- Joins fin, tailplane and their two servos to an aircraft's tail boom.
- Datum: the boom's rear end, on its axis; distances run aft and up.
- Boom: 18 mm outside, with a 3 mm cross pin at -63.
- Tailplane underside: starts at 55, 10 below the axis, rising 3° aft.
- Fin foot: 11 up over the boom, 8.5 up behind it. Its 8 mm plug stands at 12, reaches 9.5 below and takes an M3 screw from underneath.
- Servos: case 22.8 x 12.2 mm, ears 32.3 long. The rudder's output points up at 41, ears 4 below the axis; its arm swings above, on the right. The elevator's output points left at 69.4, 17 below, with its ears 6 left of the axis.
- Servo plugs, 7.9 x 2.7 mm, must pass into the boom. Servos are replaceable.
- Loads: 5 N up or down at 80; 2 N sideways, 85 up.
- 300 a year; keep it light, it sits far aft.

This is one hollow nylon fairing that does the work of several brackets. It grips the boom over 89 mm in an 18.3 mm bore, with glue and the cross pin. The fin's side load makes 0.17 N m of twist, or about 9 N on each end of the pin.

Weight so far aft costs balance, so the bore is relieved to 23 mm between its lands. That leaves a 2 mm wall in a 27 mm round body. A relief wider than its entrance can't be bored or cored simply; laser-sintered PA12 makes it directly.

Behind the boom the body deepens to hold both servos. They go in from below and are held by screws in their ears, so either can be changed. A straight duct, 5 x 9 mm, takes their plugs into the boom.

The top has a slot shaped to the fin's foot and a socket for its plug, with the screw head partly sunk underneath: its seat is 0.7 mm deep, so a 1.65 mm button head stands about 0.95 mm proud. Aft of that, a sloping shelf carries the tailplane.

CAD program (FreeCAD, mm):

```python
"""Tail seat. The white sleeve on the boom; its rear holds both tail servos and carries tailplane and fin.

x points left, y aft and z up; the brief's datum, the boom's rear end on its axis, is at x = 0, y = 455, z = 62.
"""

import math
import FreeCAD as App
import Part
from FreeCAD import Vector

FIT = 0.3  # play in every printed hole and seat
EDGE_T = 3  # thickness of the trailing edges of fin and tailplane, which are moulded foam
TAIL_CHORD, TAIL_WEDGE = 33, 3  # of elevator and rudder
ROD_L = 50
BOOM_D = 18
BOOM_Z = 62
BOOM_Y = (180, 455)
BOOM_PIN_Y = 392
TAIL_Z = 58.5
TAIL_EDGE = 605.5
FIN_Z, FIN_NOSE, FIN_EDGE = (70.5, 220), (409, 475), 555
SEAT = [(366, 12.5, 74.5, 49.5, 2, 2), (380, 13.5, 75.5, 48.5, 2, 2), (430, 13.5, 75.5, 48.5, 2, 2), (462, 13.5, 75.5, 48.5, 2.1, 2.1),
        (480, 13.8, 74.5, 46.5, 2.3, 2.6),
        (496, 14, 72.5, 38, 2.6, 3.6), (512, 14, 70.5, 35.5, 2.8, 4.5), (535, 14, 70, 35.5, 2.8, 4.5), (553, 13, 69, 36.5, 2.8, 4)]
SEAT_RELIEF_D, SEAT_RELIEFS = 23, [(374, 387), (398, 447), (457, 473)]  # lightened between its lands
SHELF_Y = 510  # behind it the seat lies under the tailplane
FIN_ROD_Y = 467
FERRULE_D, FERRULE_Z, FIN_SCREW_Z = 8, 52.5, 49  # the fin's plug and its screw
FIN_KEY_Z = 73  # the fin's foot over the boom
RUDDER_SERVO_Y = 496
RUDDER_SERVO_Z = 58
ELEVATOR_SERVO_X, ELEVATOR_SERVO_Z = 6, 45
DUCT_X, DUCT_Z = (-10.5, -5.5), (57.5, 66.5)  # a servo's plug, 7.9 x 2.7, passes straight through into the boom
SERVO_L, SERVO_W, SERVO_UP, SERVO_DOWN, SERVO_AXIS = 22.8, 12.2, 6.8, 15.9, 6.1
SERVO_EARS, SERVO_EAR_T, SERVO_HOLES = 32.3, 2.5, 27.8
SERVO_COLLAR = 4
SERVO_SPLINE_L = 3
SERVO_MID = SERVO_AXIS - SERVO_L / 2
SERVO_TOP = SERVO_UP + SERVO_COLLAR + SERVO_SPLINE_L + 1.2


def tan(degrees):
    return math.tan(math.radians(degrees))


def sin(degrees):
    return math.sin(math.radians(degrees))


def cos(degrees):
    return math.cos(math.radians(degrees))


TAIL_T = EDGE_T + 2 * TAIL_CHORD * tan(TAIL_WEDGE)
ELEVATOR_HINGE = Vector(0, TAIL_EDGE - TAIL_CHORD, TAIL_Z + TAIL_T / 2)
LINK_Z = RUDDER_SERVO_Z + SERVO_TOP  # top of the rudder's arm and horn


def servo_ahead(drop):
    """How far a servo's axis lies ahead of the hinge when it is so much lower: arm and horn are parallel."""
    return math.sqrt(ROD_L**2 - drop**2)


ELEVATOR_SERVO_Y = ELEVATOR_HINGE.y - servo_ahead(TAIL_Z - ELEVATOR_SERVO_Z)
ELEVATOR_SERVO = App.Placement(Vector(ELEVATOR_SERVO_X, ELEVATOR_SERVO_Y, ELEVATOR_SERVO_Z),
                               App.Rotation(Vector(0, -1, 0), Vector(0, 0, -1), Vector(1, 0, 0), "ZXY"))
RUDDER_SERVO = App.Placement(Vector(0, RUDDER_SERVO_Y, RUDDER_SERVO_Z), App.Rotation(Vector(0, 0, 1), 90))
SERVO_SCREWS = [SERVO_MID + way * SERVO_HOLES / 2 for way in (-1, 1)]


def around(middle, size):
    return middle - size / 2, middle + size / 2


def prism(points, way):
    """A polygon extruded along a vector."""
    return Part.Face(Part.makePolygon([*points, points[0]])).extrude(way)


def block(x, y, z):
    return Part.makeBox(x[1] - x[0], y[1] - y[0], z[1] - z[0], Vector(x[0], y[0], z[0]))


def rod(start, end, d, end_d=None):
    """A cylinder or cone between two points."""
    start = Vector(*start)
    way = Vector(*end) - start
    if end_d:
        return Part.makeCone(d / 2, end_d / 2, way.Length, start, way)
    return Part.makeCylinder(d / 2, way.Length, start, way)


def even(rows, count):
    """Rows at even steps, on curves that pass through the given ones and never overshoot them."""
    steps = [math.hypot(b[0] - a[0], 2 * max(abs(v - u) for u, v in zip(a[1:4], b[1:4]))) for a, b in zip(rows, rows[1:])]
    rates = [[(v - u) / h for u, v in zip(a, b)] for a, b, h in zip(rows, rows[1:], steps)]
    slopes = [rates[0], *([2 * p * q / (p + q) if p * q > 0 else 0 for p, q in zip(a, b)] for a, b in zip(rates, rates[1:])), rates[-1]]
    out = []
    for i in range(count):
        s, k = i * sum(steps) / (count - 1), 0
        while k < len(steps) - 1 and s > steps[k]:
            s, k = s - steps[k], k + 1
        t, h = s / steps[k], steps[k]
        out.append([(1 + 2 * t) * (1 - t) ** 2 * a + t * (1 - t) ** 2 * h * p + t * t * (3 - 2 * t) * b + t * t * (t - 1) * h * q
                    for a, b, p, q in zip(rows[k], rows[k + 1], slopes[k], slopes[k + 1])])
    return out


def body_section(y, half, top, bottom, above, below):
    """A rounded section across y, from its top round to its top."""
    points, middle, count = [], (top + bottom) / 2, 16
    for k in range(count + 1):
        across, up = sin(180 * k / count), cos(180 * k / count)
        power = above if up > 0 else below
        reach = (abs(across) ** power + abs(up) ** power) ** (-1 / power)
        points.append(Vector(half * across * reach, y, middle + (top - middle) * up * reach))
    points += [Vector(-p.x, p.y, p.z) for p in points[-2:0:-1]]
    curve = Part.BSplineCurve()
    curve.interpolate(Points=points, PeriodicFlag=True, Parameters=[float(k) for k in range(2 * count + 1)])
    return Part.Wire([curve.toShape()])


def body(rows, count):
    return Part.makeLoft([body_section(*row) for row in even(rows, count)], True, False, False, 8)


def tail_section(z, nose, edge):
    """The symmetric airfoil of the fin at a height, along y: a round nose on a wedge."""
    chord = edge - nose

    def flank(share, way):
        return Vector(way * (EDGE_T / 2 + (1 - share) * chord * tan(TAIL_WEDGE)), nose + share * chord, z)

    left, right = Part.BezierCurve(), Part.BezierCurve()
    left.setPoles([Vector(0, nose, z), Vector(0.8 * flank(0.4, 1).x, nose, z), flank(0.14, 1), flank(0.4, 1)])
    right.setPoles([flank(0.4, -1), flank(0.14, -1), Vector(0.8 * flank(0.4, -1).x, nose, z), Vector(0, nose, z)])
    return Part.Face(Part.Wire([left.toShape(),
                                Part.makeLine(flank(0.4, 1), flank(1, 1)),
                                Part.makeLine(flank(1, 1), flank(1, -1)),
                                Part.makeLine(flank(1, -1), flank(0.4, -1)),
                                right.toShape()]))


def servo_rooms():
    """Both tail servos go in from below with their leads, which lie in open ways"""
    length, ears, wide, depth = around(SERVO_MID, SERVO_L + 0.5), around(SERVO_MID, SERVO_EARS + 0.5), SERVO_W / 2 + 0.25, 7.6
    rudder = [block(length, (-wide, wide), (0, 25)), block(ears, (-wide, -DUCT_X[0]), (-30, SERVO_EAR_T)),
              *(rod((x, 0, SERVO_EAR_T), (x, 0, SERVO_EAR_T + depth), 1.7) for x in SERVO_SCREWS)]
    elevator = [block(length, (-wide, 20), (-SERVO_DOWN - 0.3, 0)), block(ears, (-wide, 20), (0, 15)),
                block((SERVO_AXIS, SERVO_AXIS + 13), (-3, 20), around(4 - SERVO_DOWN, 6)),
                *(rod((x, 0, 0), (x, 0, -depth), 1.7) for x in SERVO_SCREWS)]
    rooms = [*(room.transformed(RUDDER_SERVO.toMatrix()) for room in rudder),
             *(room.transformed(ELEVATOR_SERVO.toMatrix()) for room in elevator)]
    return rooms[0].multiFuse(rooms[1:]).removeSplitter()


shelf = [(y, TAIL_Z - EDGE_T / 2 - (TAIL_EDGE - y) * tan(TAIL_WEDGE)) for y in (SHELF_Y, 570)]
seat = body(SEAT, 22)
seat = seat.cut(prism([Vector(-20, y, z) for y, z in [*shelf, (570, 90), (SHELF_Y, 90)]], Vector(40, 0, 0)))
seat = seat.cut(rod((0, SEAT[0][0], BOOM_Z), (0, BOOM_Y[1], BOOM_Z), BOOM_D + FIT))
seat = seat.cut(rod((0, SEAT[0][0], BOOM_Z), (0, SEAT[0][0] + 0.6, BOOM_Z), BOOM_D + FIT + 1.2, BOOM_D + FIT))
for y, top in zip(SEAT_RELIEFS, (80, FIN_KEY_Z - 1.5, FIN_Z[0] - 1.5)):
    relief = rod((0, y[0], BOOM_Z), (0, y[1], BOOM_Z), SEAT_RELIEF_D).common(block((-20, 20), y, (40, top)))
    seat = seat.cut(relief.cut(rod((0, FIN_ROD_Y, 40), (0, FIN_ROD_Y, 80), FERRULE_D + FIT + 3)))
seat = seat.cut(rod((-20, BOOM_PIN_Y, BOOM_Z), (20, BOOM_PIN_Y, BOOM_Z), 3 + FIT))
for z, y in ((FIN_KEY_Z, (400, BOOM_Y[1] + 2.8)), (FIN_Z[0], (BOOM_Y[1] + 2.8, 520))):  # the fin's slot
    foot = tail_section(z, FIN_NOSE[0] - 0.2, FIN_EDGE + 3)
    seat = seat.cut(foot.extrude(Vector(0, 0, 10)).common(block((-9, 9), y, (60, 90))))
for low, high, d in ((FERRULE_Z, 75, FERRULE_D + FIT), (40, FERRULE_Z, 3.4), (40, FIN_SCREW_Z, 6.2)):
    seat = seat.cut(rod((0, FIN_ROD_Y, low), (0, FIN_ROD_Y, high), d))
seat = seat.cut(servo_rooms())
seat = seat.cut(block((-16, 0), around(RUDDER_SERVO_Y, 24), (LINK_Z - 3.2, 90)))  # where the rudder arm swings
duct = [(DUCT_X[0], BOOM_Y[1]), (0, BOOM_Y[1]), (0, BOOM_Y[1] + 3), (DUCT_X[1], FIN_ROD_Y - 4), (DUCT_X[1], 474), (-6, 474), (-6, 486),
        (DUCT_X[0], 486)]
seat = seat.cut(prism([Vector(x, y, DUCT_Z[0]) for x, y in duct], Vector(0, 0, DUCT_Z[1] - DUCT_Z[0])))

result = seat
Part.show(result)
```
